This part closes a robot's camera case and fixes it to the deck. The datum is midway between two M3 holes in the deck, 14 mm apart, on its top face.

The case, 48 × 35 mm outside and 44.8 × 31.8 inside, its inner corners rounded 1.4 mm, ends 19.9 mm ahead of the datum, its underside level with the deck. The camera board's rear face lies 14.3 mm further forward, its side edges 20.25 from the middle; it must be held against ledges there. Side screws, 2.2 mm tapping, enter at mid-height, 28.5 mm ahead of the datum, through slots that let them shift 0.4 mm either way.

From outside, one must reach a socket of 14.9 × 5.75 mm, 2 left and 5.5 above the case's middle, and a 6 mm button, 9.5 left and 4 below (left as seen from the front). Pillars stand 11 mm behind the datum.

Pupils lift the robot by the case: 5 N, 43 mm ahead of the datum. The board nears 80 °C. Quantity: 300 a year.

ABS stands the warm board, and printing suits 300 a year. The part prints standing on its foot, and several shapes follow from that.

A 2 mm plate closes the case. Two cheeks, 4.6 mm thick, reach 14.7 mm forward and overlap the board's edges by 2.6 mm, so they clamp it on its ledges. The plate stays 0.4 mm off the case's edge, so that the cheeks meet the board first. Their undersides slope at 42° and the socket's window has a tapered roof, so neither needs support; the slope leaves the cheeks pressing on little more than the board's upper half. The side screws bite in 1.8 mm pilot holes in the cheeks. The cheeks' outer edges are chamfered 1 mm, which leaves 0.15 mm of play in the case; square, the upper ones would cut 0.08 mm into its rounded inner corners, and the lower ones would clear them by less than 0.1. The windows leave 0.6 mm round the socket and the button, and two slots let warm air out.

The foot is 26 mm wide and 4 thick, and ends 4 mm behind the screws, clear of the pillars. Lifting bends it at the screw holes: 5 N × 43 mm / 51 mm³ = 4 MPa, low for printed ABS. A rib, 13 mm high at the plate, runs down between the screws and stiffens the corner.

The part in build123d (millimetres):

```python
"""Case back. Its inner face lies on y = 0, and z = 0 is the case's mid-height; the brief's datum is at (0, 19.5, -17.5).

CASE_Y, FOOT_SCREW_Y and FOOT_END count from the front of the robot's chassis, 10 mm ahead of that datum.
Two cheeks reach into the case and hold the camera board on its ledges.
"""

import math
from collections import namedtuple
from build123d import *

M3_CLEAR = 3.4
TAPPER_PILOT = 1.8
PIN_PITCH = 2.54
PIN = 0.64
CASE_W = 48
CASE_H = 35
CASE_R = 3
CASE_Y = -33
CASE_DEPTH = 23.5
CASE_WALL = 1.6
BACK_T = 2
PRINT_PLAY = 0.3
CAMERA_T = 1.2
CAMERA_DEPTH = 7.6
CHEEK = 4.6
CHEEK_PLAY = 0.15
CHEEK_SLOPE = 42
CHEEK_EDGE = 1
CASE_SCREW_Y = 14.5
VENT = (13, 2)
BACK_VENT_XS = (10.5, 15)
FOOT_W, FOOT_T, FOOT_SPAN, FOOT_SCREW_Y, FOOT_END, FOOT_RIB = 26, 4, 14, 10, 14, (4, 13)
ADAPTER_PORT, LOADER_AT, LOADER_BODY, WINDOW_PLAY, WINDOW_ROOF = (-2, 5.5), (-9.5, -4), (6, 5), 0.6, 3
Series = namedtuple("Series", "pitch pin hole end width height floor mated")
XH = Series(pitch=2.5, pin=PIN, hole=0.95, end=2.45, width=5.75, height=7, floor=1.5, mated=9.8)  # JST XH
CAMERA_WAYS = 5


def row(count, pitch=PIN_PITCH):
    """Evenly spaced places along x."""
    return GridLocations(pitch, 1, count, 1)


def socket_length(series, count):
    return (count - 1) * series.pitch + 2 * series.end


reach = CASE_DEPTH - CAMERA_DEPTH - CAMERA_T
cheek_x, cheek_z = CASE_W / 2 - CASE_WALL - CHEEK_PLAY, CASE_H / 2 - CASE_WALL - 2 * PRINT_PLAY
foot_top, joint_y = FOOT_T - CASE_H / 2, CASE_Y + CASE_DEPTH
rib_t, rib_h = FOOT_RIB
port_w, port_h = socket_length(XH, CAMERA_WAYS) + 2 * WINDOW_PLAY, XH.width + 2 * WINDOW_PLAY
with BuildPart() as back:
    with BuildSketch(Plane.XZ):
        RectangleRounded(CASE_W, CASE_H, CASE_R)
        with Locations(ADAPTER_PORT):  # JST XH socket; the window's roof shortens the printer's bridge
            Rectangle(port_w, port_h, mode=Mode.SUBTRACT)
            with Locations((0, (port_h + WINDOW_ROOF) / 2)):
                Trapezoid(port_w, WINDOW_ROOF, 45, mode=Mode.SUBTRACT)
        with Locations(LOADER_AT):
            Rectangle(LOADER_BODY[0] + 2 * WINDOW_PLAY, LOADER_BODY[0] + 2 * WINDOW_PLAY, mode=Mode.SUBTRACT)
        with Locations(*[(x, 0) for x in BACK_VENT_XS]):
            SlotOverall(*VENT, rotation=90, mode=Mode.SUBTRACT)
    extrude(amount=-BACK_T)
    with BuildSketch(Plane.YZ.offset(cheek_x - CHEEK), Plane.YZ.offset(-cheek_x)):  # sloped below, to print without support
        Polygon((0, -cheek_z), (0, cheek_z), (-reach, cheek_z), (-reach, reach * math.tan(math.radians(CHEEK_SLOPE)) - cheek_z), align=None)
    extrude(amount=CHEEK)
    with BuildSketch(Plane.XZ):  # chamfers the cheeks' outer edges, to clear the case's rounded inner corners
        with GridLocations(2 * cheek_x, 2 * cheek_z, 2, 2):
            Rectangle(math.sqrt(2) * CHEEK_EDGE, math.sqrt(2) * CHEEK_EDGE, rotation=45)
    extrude(amount=reach, mode=Mode.SUBTRACT)
    with Locations((0, CASE_SCREW_Y - CASE_DEPTH, 0)):
        Cylinder(TAPPER_PILOT / 2, CASE_W, rotation=(0, 90, 0), mode=Mode.SUBTRACT)
    with BuildSketch(Plane.XY.offset(-CASE_H / 2)) as foot:
        Rectangle(FOOT_W, FOOT_END - joint_y, align=(Align.CENTER, Align.MIN))
        fillet(foot.vertices().group_by(Axis.Y)[-1], CASE_R)
        with Locations((0, FOOT_SCREW_Y - joint_y)), row(2, FOOT_SPAN):
            Circle(M3_CLEAR / 2, mode=Mode.SUBTRACT)
    extrude(amount=FOOT_T)
    with BuildSketch(Plane.YZ):  # a rib runs between the screws to the foot's end
        Polygon((BACK_T, foot_top), (FOOT_END - joint_y, foot_top), (BACK_T, foot_top + rib_h), align=None)
    extrude(amount=rib_t / 2, both=True)

result = back.part
```
